Each arm of a cargo drone plugs into an aluminium socket. This part holds the socket inside the thin body and leads its bending to a floor plate and a rim ring. Datum: the upright plane through the arm; r from the body's axis, z from the belly.
- Socket axis through r 318, z 73.5, rising 7° outward. The barrel is 53 mm across and ends 78 mm behind that point, with a 1 mm chamfer outside and a notch 6 mm wide and 2.3 mm deep on top.
- Two M3 inserts, 4 x 5 mm, face outward at the barrel's end, 18.5 mm above and below the axis. A 22 x 12 mm plug passes between.
- Floor plate: top at z 5, 2 mm thick, radial slot 3.9 mm wide ending at r 190. Rivets 4 mm at r 185, 13 mm each side.
- Rim: underside z 158, 1 mm paste; ring at z 161–163. Rivets at r 208.
- Battery deck and packs: out to r 196.5, from z 48 up.
- Shell inside: 87 mm arcs about (303, 191.5) and (293, −49.5).
- 160 N upward on the arm, 653 mm beyond r 318.
- 900 a year.

At 900 a year a mould pays, and PA6-GF30 gives sleeve, web and feet in one piece. The load is 160 N × 0.77 m = 123 N m about the feet. Between floor plate and ring, 158 mm apart, that makes 780 N at each.

A sleeve with a 2.4 mm wall grips 46 mm of the barrel, with 0.15 mm for glue at the back, which the draft widens to 0.63 mm at the mouth. Its back wall stops the socket, and a lug on top enters the notch. The 28 mm hole in that wall lets plug and leads through, and bosses hold the two inserts.

The web is 3.6 mm thick with flanges 11 mm wide, so it resists buckling sideways. It follows the shell's arcs 2.5 mm clear. Feet 44 mm wide and 3.6 mm thick spread the load over two rivets each. A key under the lower foot runs in the floor plate's slot and sets the part radially and square.

The mould parts in the middle of the web, and a slide forms the bore, so the flanges and the bore have 0.6° of draft. The four rivet holes lie across the mould's draw and are not moulded: they are drilled 4.1 mm at assembly, through all layers at once, when the glue has set.

CAD program (build123d, mm):

```python
"""Socket bulkhead. A sleeve round the socket, on a flanged web that leads the arm's bending into the floor plate and the rim's ring, so that the shell carries little of it.
The origin lies on the socket's axis at r 318, z 73.5; z runs outward along that axis, y upward and square to it."""

import math
from build123d import *

ARM_ANGLES = (120, 60, 0, 300, 240, 180)  # motors 1 to 6, clockwise from the front left
DIHEDRAL = 7
BOND = 0.15  # glue line
SHEET = 2
SHELL_WALL = 3
HULL_R = 246
HULL_ARC = 160
WAIST_H = 80
RIM_H = 161
JOINT_R, JOINT_H = 318, 73.5  # middle of a stub's end
ROOT_D, STUB_FLARE = 70, 84
FLOOR_H = SHELL_WALL
SPIGOT_D = 50
TUBE_WALL = 1.5
STUB_BOND = 1  # the inside of a rotation moulding is uneven: nothing is fitted to it, and epoxy paste fills this gap
SOCKET_L = 78
BULKHEAD_FRONT, BULKHEAD_WALL, BULKHEAD_WEB, BULKHEAD_LIP, BULKHEAD_BACK, BULKHEAD_INSET = -32, 2.4, 3.6, 28, 199, 5.5
BULKHEAD_FLANGE, BULKHEAD_BLEND, BULKHEAD_FILLET, BULKHEAD_KNEE = 11, 22, 1.2, 84  # the flanges' width, the blends of the web's back edge, the fillet to the web, and where the back flange starts
FOOT_BLENDS = (20, 4)  # from the lower and the upper foot into the flange
SEAT_CORNER = BULKHEAD_WALL / 2
BULKHEAD_RUN_OUT = (-92, -67, 5.6)  # under the sleeve the flange narrows, so that the two make no lump: from, to, and its last width
BULKHEAD_KEY = (176, 190)
BULKHEAD_FEET, BULKHEAD_FOOT, BULKHEAD_RIVETS = ((174, 196), (200, 216)), (44, 3.6), ((185, 208), 26)  # on the floor plate and under the rim: radii; width and thickness; radii and pitch
FRAME_RIVET_HOLE = 4.1
DRAFT = 0.6
CARRIER_D = 48
NOTCH_W = 6
CARRIER_SCREWS = ((0, 18.5), (0, -18.5))
CARRIER_INSERT = (4, 5)
INSERT_BOSS = (9, 9)
HIGH = (Align.CENTER, Align.CENTER, Align.MAX)


def sin(degrees):
    return math.sin(math.radians(degrees))


def cos(degrees):
    return math.cos(math.radians(degrees))


def tan(degrees):
    return math.tan(math.radians(degrees))


def facing(point, way):
    """A place whose z points the given way."""
    return Plane(point, z_dir=way).location


def turned(*profile):
    """A solid of revolution about z, from (radius, z) corners."""
    with BuildPart(mode=Mode.PRIVATE) as solid:
        with BuildSketch(Plane.XZ):
            Polygon(*profile, align=None)
        revolve(axis=Axis.Z)
    return solid.part


def bore(place, d, depth):
    """What a drill takes out, entering at a place against its z."""
    return Solid.make_cylinder(d / 2, depth, Plane(place * Rot(180, 0, 0)))


STUBS = [Rot(0, 0, a) * Pos(JOINT_R, 0, JOINT_H) * Rot(0, -DIHEDRAL, 0) for a in ARM_ANGLES]
ALONG_ARM = Rot(0, 90, 0)  # lays a turned piece along the arm
SOCKET_UP = ALONG_ARM * Rot(0, 0, 90)


def flare_centre(side):
    """Radius and height of the middle of the flare's arc, above (1) or below (-1) a stub."""
    along, up = Vector(cos(DIHEDRAL), sin(DIHEDRAL)), Vector(-sin(DIHEDRAL), cos(DIHEDRAL))
    start = Vector(JOINT_R, JOINT_H) + up * side * (ROOT_D / 2 + STUB_FLARE)
    off = start - Vector(HULL_R - HULL_ARC, WAIST_H)
    return start - along * (off.dot(along) - math.sqrt((HULL_ARC + STUB_FLARE) ** 2 - off.dot(up) ** 2))


BULKHEAD_SEAT = STUBS[ARM_ANGLES.index(0)] * SOCKET_UP
BULKHEAD_LEVELS = (FLOOR_H + SHEET, RIM_H - SHELL_WALL - STUB_BOND - BULKHEAD_FOOT[1])  # undersides of its feet


def bulkhead_bore():
    """The socket's seat, with draft, and the back wall that stops it, with two holes for the inserts of the plug's carrier."""
    r, back = SPIGOT_D / 2 + TUBE_WALL + BOND, -SOCKET_L - BULKHEAD_WALL
    mouth = r + (SOCKET_L + BULKHEAD_FRONT) * tan(DRAFT)
    with BuildPart(mode=Mode.PRIVATE) as seat:
        add(turned((0, back - 1), (BULKHEAD_LIP / 2, back - 1), (BULKHEAD_LIP / 2, -SOCKET_L), (r, -SOCKET_L), (mouth, BULKHEAD_FRONT), (mouth, BULKHEAD_FRONT + 1), (0, BULKHEAD_FRONT + 1)))
        fillet(seat.edges().filter_by(GeomType.CIRCLE).group_by(Axis.Z)[1].sort_by(SortBy.RADIUS)[-1], SEAT_CORNER)
        with Locations((0, CARRIER_D / 2 + 0.3, -SOCKET_L)):  # the lug that clocks the socket
            Box(NOTCH_W - 0.2, NOTCH_W, SHEET, align=(Align.CENTER, Align.MIN, Align.MIN), mode=Mode.SUBTRACT)
        with Locations(*[(x, y, -SOCKET_L) for x, y in CARRIER_SCREWS]):
            Cylinder(CARRIER_INSERT[0] / 2, CARRIER_INSERT[1] + 1.5, align=HIGH)
    return seat.part


def bulkhead_web(inset=0):
    """Drawn flat: x is the radius, y the height over the belly. Its outer edges run on from the feet in one curve, clear of the shell. With an inset, it is the panel between flanges and sleeve."""
    (low, high), toe, thick = BULKHEAD_LEVELS, BULKHEAD_FEET[0][0], BULKHEAD_FOOT[1]
    stub, reach = Pos(JOINT_R, JOINT_H) * Rot(0, 0, DIHEDRAL), SPIGOT_D / 2 + TUBE_WALL + BOND + BULKHEAD_WALL + 0.5
    top, back, front = high + thick - inset, BULKHEAD_BACK, BULKHEAD_FRONT - 2 + 4 * inset
    if inset:
        behind = [(back + inset, top), (back + inset, BULKHEAD_KNEE), (back - 2, BULKHEAD_KNEE - 3 * inset), (toe - 5, BULKHEAD_KNEE - 3 * inset), (toe - 5, low + inset)]
    else:
        behind = [(back, top), (back, low + thick + BULKHEAD_BLEND), (toe + 2, low + thick), (toe + 2, low)]
    with BuildSketch(mode=Mode.PRIVATE) as web:
        Polygon((JOINT_R, low + inset), (JOINT_R, top), *behind, align=None)
        with Locations(flare_centre(1), flare_centre(-1)):
            Circle(STUB_FLARE + BULKHEAD_INSET + inset, mode=Mode.SUBTRACT)
        with Locations(stub * Pos(front, 0)):
            Rectangle(2 * ROOT_D, 4 * ROOT_D, align=(Align.MIN, Align.CENTER), mode=Mode.SUBTRACT)
        fillet([web.vertices().group_by(Axis.Y)[end].sort_by(Axis.X)[-1] for end in (0, -1)], 2 * thick + 1 - inset)
        if inset:
            with Locations(stub * Pos(-SOCKET_L - 1, 0)):
                RectangleRounded(2 * SOCKET_L, 2 * reach, 0.5, align=(Align.MIN, Align.CENTER), mode=Mode.SUBTRACT)
            tips = [web.vertices().filter_by(lambda v: (v.Y - JOINT_H) * side > 0).sort_by(Axis.X)[-1] for side in (1, -1)]
            fillet([*tips, web.vertices().sort_by_distance(behind[0])[0]], BULKHEAD_FILLET + 0.1)
            fillet(web.vertices().sort_by_distance(behind[1])[0], BULKHEAD_BLEND)
        else:
            fillet(web.vertices().sort_by_distance(behind[1])[0], BULKHEAD_BLEND)
            with Locations(stub * Pos(-SOCKET_L, 0)):  # room for the plug and its leads
                RectangleRounded(40, BULKHEAD_LIP + 0.6, 12, mode=Mode.SUBTRACT)
    return web.sketch


def bulkhead_pocket():
    """It lies on one side of the web, which is in the xy plane."""
    with BuildPart(mode=Mode.PRIVATE) as pocket:
        extrude(bulkhead_web(BULKHEAD_FOOT[1]), amount=BULKHEAD_FLANGE, dir=(0, 0, 1), taper=-DRAFT)
        split(bisect_by=Plane.XY.offset(BULKHEAD_WEB / 2))
        fillet(pocket.faces().sort_by(Axis.Z)[0].edges(), BULKHEAD_FILLET)
    return pocket.part


def bulkhead_holes():
    return [(BULKHEAD_SEAT.inverse() * facing((r, side * BULKHEAD_RIVETS[1] / 2, z), (0, 0, way)), FRAME_RIVET_HOLE, BULKHEAD_FOOT[1] + 1)
            for r, z, way in zip(BULKHEAD_RIVETS[0], (BULKHEAD_LEVELS[0], BULKHEAD_LEVELS[1] + BULKHEAD_FOOT[1]), (-1, 1)) for side in (1, -1)]


def bulkhead_frame():
    """The flanged web with its feet, drawn like the web; each foot narrows into the flange."""
    (wide, thick), pocket = BULKHEAD_FOOT, bulkhead_pocket()
    with BuildPart(mode=Mode.PRIVATE) as feet:
        for (toe, heel), z, blend in zip(BULKHEAD_FEET, BULKHEAD_LEVELS, FOOT_BLENDS):
            with BuildSketch():
                Polygon((toe, z), (heel + blend, z), (heel + blend, z + thick), (toe - thick * tan(DIHEDRAL), z + thick), align=None)
            extrude(amount=wide / 2, both=True, taper=DRAFT)
            with BuildSketch(Plane.XZ.offset(1 - z)):
                for side in (1, -1):
                    with BuildLine():
                        start, end = (heel + blend, side * (BULKHEAD_FLANGE + 1) / 2), (heel, side * ((BULKHEAD_FLANGE + 1) / 2 + blend))
                        RadiusArc(start, end, side * blend)
                        Polyline(end, (heel + wide * tan(DRAFT), side * wide), (heel + blend + 1, side * wide), (heel + blend + 1, start[1]), start)
                    make_face()
            extrude(amount=-thick - 2, mode=Mode.SUBTRACT)
    with BuildPart(mode=Mode.PRIVATE) as frame:
        extrude(bulkhead_web(), amount=BULKHEAD_FLANGE / 2, both=True, taper=DRAFT)
        add([pocket, pocket.mirror(Plane.XY)], mode=Mode.SUBTRACT)
        add(feet.part)
        with Locations((sum(BULKHEAD_KEY) / 2, BULKHEAD_LEVELS[0])):
            Box(BULKHEAD_KEY[1] - BULKHEAD_KEY[0], 2 * (SHEET - 0.3), BULKHEAD_WEB)
    return frame.part


def bulkhead_moulding():
    outer, back = SPIGOT_D / 2 + TUBE_WALL + BOND + BULKHEAD_WALL, -SOCKET_L - BULKHEAD_WALL
    with BuildPart(mode=Mode.PRIVATE) as moulding:
        add(BULKHEAD_SEAT.inverse() * Plane.XZ.location * bulkhead_frame())
        start, end, width = BULKHEAD_RUN_OUT
        with BuildSketch(Plane.XZ):
            for side in (1, -1):
                Polygon(*[(side * x, z) for x, z in ((BULKHEAD_FLANGE / 2 + 0.2, start), (BULKHEAD_FLANGE, start), (BULKHEAD_FLANGE, 0), (width / 2, 0), (width / 2, end))][::side], align=None)
        extrude(amount=ROOT_D, mode=Mode.SUBTRACT)
        add(turned((0, back - 0.6), (outer, back + 0.6), (outer + 0.4, BULKHEAD_FRONT), (0, BULKHEAD_FRONT)))
        cove = 2 * BULKHEAD_FILLET
        with BuildSketch(Plane.XZ.offset(-CARRIER_SCREWS[0][1]), Plane.XZ.offset(outer - 0.2)):  # fillets from the web to the sleeve's back
            with Locations((0, back + 0.6)):
                Rectangle(BULKHEAD_WEB + 2 * cove, cove, align=(Align.CENTER, Align.MAX))
            with Locations((0, back + 0.6 - cove)), GridLocations(BULKHEAD_WEB + 2 * cove, 1, 2, 1):
                Circle(cove + 0.02, mode=Mode.SUBTRACT)
        extrude(amount=CARRIER_SCREWS[0][1] + 0.2 - outer)
        r, deep = INSERT_BOSS[0] / 2, INSERT_BOSS[1]
        with Locations(*[(x, y, -SOCKET_L) for x, y in CARRIER_SCREWS]):
            add(turned((0, 0), (r - 0.1, 0), (r - 0.3, 0.3 - deep), (0, -deep)))
        add(bulkhead_bore(), mode=Mode.SUBTRACT)
    return moulding.part


with BuildPart() as bulkhead:
    add(bulkhead_moulding())
    add([bore(place * Pos(0, 0, 0.5), d, depth) for place, d, depth in bulkhead_holes()], mode=Mode.SUBTRACT)

result = bulkhead.part
```
